- Lifts a small hovering aircraft. Two per aircraft, 60,000 a year.
- Turns anticlockwise seen from above and drives air down. One stands on top of its motor; the other hangs below a motor that is mounted upside down.
- Motor shaft, from the 7 mm wide seat: a shank 4 mm across with two flats 3 mm apart, 7 mm long; M3 stud, 14 mm long in all. A lock nut needs 5.2 mm of thread.
- Thrust 0.85 N in hover and 1.3 N at most; torque up to 0.014 N m; up to 21,700 rpm.
- The hanging one turns inside a body end of 41.4 mm radius.
- Hits grass and fingers now and then, so it should bend before it shatters.

Inside a 41.4 mm radius I take three blades of 38 mm radius, which leaves 3.4 mm of room. Unfilled nylon suits them: it bends in a strike where a glass-filled grade would snap.

The blade angle falls from 42° at the root to 18° at the tip, a pitch of about 3 inches over the outer half. The chord is widest, 13 mm, at 20 mm radius. At full thrust each blade carries 0.43 N some 23 mm outside the hub. That is 10 N mm on a root about 7.5 by 1.6 mm, or some 6 MPa; the spin adds about 4.

The hub is 8 mm high, so 6 mm of stud is left for the nut. Two flats in the bore take the torque, so it doesn't depend on the nut's grip. One propeller sits on its lower face and the other on its upper face, so the bore widens from its middle and has a lead-in at each end. One part then serves both places.

The part in CadQuery (millimetres):

```python
"""Anticlockwise propeller."""

from math import cos, hypot, pi, radians, sin, tan
import cadquery as cq

FIT = 0.1  # room for the shank across the bore, half on each side
BLADE = [(3.6, 6.5, 42, 1.7, 0, 0), (8, 9.5, 41, 1.3, 0, 0), (14, 12.5, 37, 1.1, 0, 0), (20, 13, 31, 1, 0, 0), (27, 12, 25, 0.9, 0.2, 0), (33, 10.5, 21, 0.85, 0.6, 0.1),
         (36.3, 9, 19, 0.8, 1.1, 0.5), (37.7, 6.5, 18, 0.8, 1.6, 0.9)]
PROP_HUB_D, PROP_HUB_H = 9.6, 8
STUD_D = 3
SHANK_D = 4


def even(rows, count):
    """Rows at even steps, on curves that pass through the given ones and never overshoot them."""
    steps = [hypot(b[0] - a[0], 2 * max(abs(v - u) for u, v in zip(a[1:4], b[1:4]))) for a, b in zip(rows, rows[1:])]
    rates = [[(v - u) / h for u, v in zip(a, b)] for a, b, h in zip(rows, rows[1:], steps)]
    slopes = [rates[0], *([2 * p * q / (p + q) if p * q > 0 else 0 for p, q in zip(a, b)] for a, b in zip(rates, rates[1:])), rates[-1]]
    out = []
    for i in range(count):
        s, k = i * sum(steps) / (count - 1), 0
        while k < len(steps) - 1 and s > steps[k]:
            s, k = s - steps[k], k + 1
        t, h = s / steps[k], steps[k]
        out.append([(1 + 2 * t) * (1 - t) ** 2 * a + t * (1 - t) ** 2 * h * p + t * t * (3 - 2 * t) * b + t * t * (t - 1) * h * q
                    for a, b, p, q in zip(rows[k], rows[k + 1], slopes[k], slopes[k + 1])])
    return out


def blade_plane(radius, angle, sweep, droop):
    """Across a blade of the clockwise propeller: x runs from the leading to the trailing edge."""
    return cq.Plane((radius, sweep, PROP_HUB_H / 2 - 0.1 - droop), (0, cos(radians(angle)), -sin(radians(angle))), (1, 0, 0))


def blade_section(radius, chord, angle, thick, sweep, droop):
    turns = [k * pi / 8 for k in range(16)]
    points = [cq.Vector(chord / 2 * cos(t), thick / 2 * sin(t) * (1 + 0.45 * cos(t) ** 2) * (1 - 0.15 * cos(t)) + 0.25 * thick * sin(t) ** 2, 0) for t in turns]
    edge = cq.Edge.makeSpline(points[12:] + points[:12], periodic=True, parameters=list(range(17)))
    return cq.Wire.assembleEdges([edge]).moved(cq.Location(blade_plane(radius, angle, sweep, droop)))


def bore_side(half):
    """One side of the bore, from the bottom up: it widens from the middle to a lead-in at each end."""
    middle, lead, slope = PROP_HUB_H / 2, 0.35, tan(radians(0.5))
    depth = (lead - middle * slope) / (1 - slope)
    return [(half + lead, 0), (half + lead - depth, depth), (half, middle),
            (half + lead - depth, PROP_HUB_H - depth), (half + lead, PROP_HUB_H)]


def make_clockwise_propeller():
    """3 x 3 inch, three blades; the bore has the shank's two flats, and a lead-in at each end."""
    hub, middle = PROP_HUB_D / 2, PROP_HUB_H / 2
    propeller = (
        cq.Workplane("XZ")
        .polyline([(0, 0), (hub - 0.07, 0), (hub, middle), (hub - 0.07, PROP_HUB_H), (0, PROP_HUB_H)])
        .close()
        .revolve(360, (0, 0), (0, 1))
        .faces("<Z or >Z")
        .edges()
        .fillet(0.2)
    )

    wing = cq.Workplane(obj=cq.Solid.makeLoft([blade_section(*row) for row in even(BLADE, 12)]))
    for k in range(3):
        propeller = propeller.union(wing.rotate((0, 0, 0), (0, 0, 1), 120 * k))

    bore = (
        cq.Workplane("YZ")
        .polyline([(0, 0), *bore_side((SHANK_D + FIT) / 2), (0, PROP_HUB_H)])
        .close()
        .revolve(360, (0, 0), (0, 1))
    )
    side = bore_side((STUD_D + FIT) / 2)
    flats = (
        cq.Workplane("YZ")
        .polyline(side + [(-y, z) for y, z in reversed(side)])
        .close()
        .extrude(SHANK_D, both=True)
    )
    return propeller.cut(bore.intersect(flats))


result = make_clockwise_propeller().mirror("YZ")
```
